On the suction line of a pool cleaner sits a relief valve that the owner sets by hand. You design the closed top that he turns.

Heights are from the valve seat. The branch has a right-hand thread with a pitch of 4, root 42 mm, crest 44.4 mm, from -3 to 7. Above it a plain neck of 40.3 mm runs up to 30.5. At 20 it carries an O-ring 38 x 1.5 in a groove with a 38.3 mm floor, which must seal and keep the setting.

A spring, 28 mm outside, of 2 mm wire and with 2 N/mm, stands on the valve disc at 2.5. It should be 31 long at the normal setting, have 3 mm more to go, and stay in your part when that comes off. The disc's skirt reaches 26.5 and must be able to lift 7.

Inside there may be 0.8 bar of suction. Outdoors, chlorinated water, 30,000 a year.

The spring's length fixes the cap: its lid must lie at 33.5, 3 mm above the neck. Turning it home closes those 3 mm in three quarters of a turn, and the neck is the stop. The same lid ends the disc's 7 mm of lift.

It is ASA for the sun, injection moulded along its axis on a threaded core. The thread has 0.2 mm of play. Above it the bore is 40.8 mm, narrowing slightly, which leaves the O-ring 1.2 mm and squeezes it by a fifth. That friction holds the setting.

A hollow spigot under the lid, 3 mm long and 24.5 mm across, is a press fit in the spring's 24 mm bore, so that the spring comes off with the cap. Coils like this commonly vary by 0.3 mm either way, and on a spigot of 24.1 mm one of 24.3 mm would be 0.2 mm loose and stay behind. On 24.5 mm it is 0.2 mm tight, and the end coil of one of 23.7 mm springs open by 0.8 mm. The spigot's tip narrows to 23.3 mm, so that even that one finds its way on.

The lid is 2.5 mm thick. Under 0.8 bar over a 20 mm radius it sees about 1.24 x 0.08 x (20.2/2.5)² = 6.5 MPa, even if its edge were free to tilt. Outside it is 49 mm over the thread and steps in to 44.6 mm above. Smooth and round, it would turn with the threaded core instead of coming off it, and would give a wet hand little hold. So twelve ribs run along the 44.6 mm part, from the step to 4 mm short of the top, 1 mm high and 1.2 mm wide at the step. The closed mould holds the cap by them while the core unscrews, and they narrow toward the lid to draw out of it.

The part in CadQuery (millimetres):

```python
"""Valve cap. The valve seat lies at z = 62, and z points toward the lid."""

import math
import cadquery as cq

PLAY = 0.2  # a side, between mouldings
THREAD_DEPTH, THREAD_CREST, THREAD_FLANK = 0.3, 0.27, 30
CAP_THREAD = dict(root=21, pitch=4, start=59, turns=2.5)
BRANCH_R = CAP_THREAD["root"]
CAP_CORNER_R = 1
CAP_FROM, CAP_STEP, CAP_TO, CAP_R, CAP_GRIP_R = 60, 76, 98, 24.5, 22.3
CAP_WALL, CAP_BORE_R, CAP_SPIGOT = 2.5, 20.42, 3
CAP_RIBS, CAP_RIB_HIGH, CAP_RIB_WIDE, CAP_RIB_TO = 12, 1, 1.2, 94  # they hold the cap in the mould while its core unscrews, and in a wet hand
SPRING_D = 28
SPRING_WIRE = 2


def slope(degrees):
    return math.tan(math.radians(degrees))


def turned(profile):
    """A body of revolution about z from its corners (radius, z)."""
    return cq.Workplane("XZ").polyline(profile).close().revolve(360, (0, 0, 0), (0, 1, 0))


def crest_r(thread):
    return thread["root"] + THREAD_DEPTH * thread["pitch"]


def ridges(thread, play=0.0):
    """A right-hand thread in half turns, each to one side of y = 0; with play, its groove in the nut, which runs a turn further each way."""
    pitch, crest, root, further = thread["pitch"], crest_r(thread) + play, thread["root"] - 0.3, 2 if play else 0
    half = THREAD_CREST * pitch / 2 + 0.7 * play
    foot = half + (crest - root) * slope(THREAD_FLANK)
    helix = cq.Wire.makeHelix(pitch, pitch / 2, crest)
    ridge = (
        cq.Workplane("XZ")
        .polyline([(root, -foot), (crest, -half), (crest, half), (root, foot)])
        .close()
        .sweep(cq.Workplane(obj=helix), isFrenet=True)
        .val()
    )
    return [
        ridge.moved(cq.Location((0, 0, thread["start"] + k * pitch / 2), (0, 0, 1), 180 * (k + 1)))
        for k in range(-further, round(2 * thread["turns"]) + further)
    ]


def threaded_bore(thread, mouth, end, beyond):
    """The room in a nut: a lead-in at its mouth, the thread as far as end."""
    minor, mouth_r = thread["root"] + PLAY, crest_r(thread) + PLAY + 0.1
    outside = mouth - 3 * thread["pitch"]
    room = turned([(0, outside), (mouth_r, outside), (mouth_r, mouth + 0.4), (minor, mouth + 0.4 + mouth_r - minor), (minor, end), (0, end)])
    threaded = room.val().fuse(*ridges(thread, PLAY)).clean()
    above = cq.Workplane("XY").workplane(offset=end - 0.3).rect(4 * mouth_r, 4 * mouth_r).extrude(3 * thread["pitch"])
    return (
        cq.Workplane(obj=threaded)
        .cut(above)
        .union(turned([(0, end - 0.3), (minor, end - 0.3), *beyond, (0, beyond[-1][1])]))
    )


def valve_cap_forms():
    """The cap's outside, and its bore with the spigot that holds the spring."""
    top, spigot_r = CAP_TO - CAP_WALL, SPRING_D / 2 - SPRING_WIRE + 0.25  # the spring's end coil opens over it
    blank = turned(
        [(0, CAP_FROM), (CAP_R, CAP_FROM), (CAP_R - 0.3, CAP_STEP), (CAP_GRIP_R, CAP_STEP + 1), (CAP_GRIP_R - 0.3, CAP_TO), (0, CAP_TO)]
    ).edges(">Z").fillet(2)
    ribs = (
        cq.Workplane("XY")
        .workplane(offset=CAP_STEP)
        .polarArray(CAP_GRIP_R, 0, 360, CAP_RIBS)
        .rect(2 * CAP_RIB_HIGH, CAP_RIB_WIDE)
        .extrude(CAP_RIB_TO - CAP_STEP, taper=0.55)
    )
    inside = [(BRANCH_R + PLAY, CAP_STEP - 1.5), (CAP_BORE_R, CAP_STEP), (CAP_BORE_R - 0.19, top), (spigot_r, top), (spigot_r, top - CAP_SPIGOT + 0.8),
              (spigot_r - 0.6, top - CAP_SPIGOT), (spigot_r - 1.5, top - CAP_SPIGOT), (spigot_r - 1.6, top)]
    bore = threaded_bore(CAP_THREAD, CAP_FROM, CAP_STEP - 2.3, inside)
    bore = bore.edges(">Z").edges(cq.selectors.RadiusNthSelector(-1)).fillet(CAP_CORNER_R)
    return blank.union(ribs), bore


blank, bore = valve_cap_forms()
result = blank.cut(bore)
```
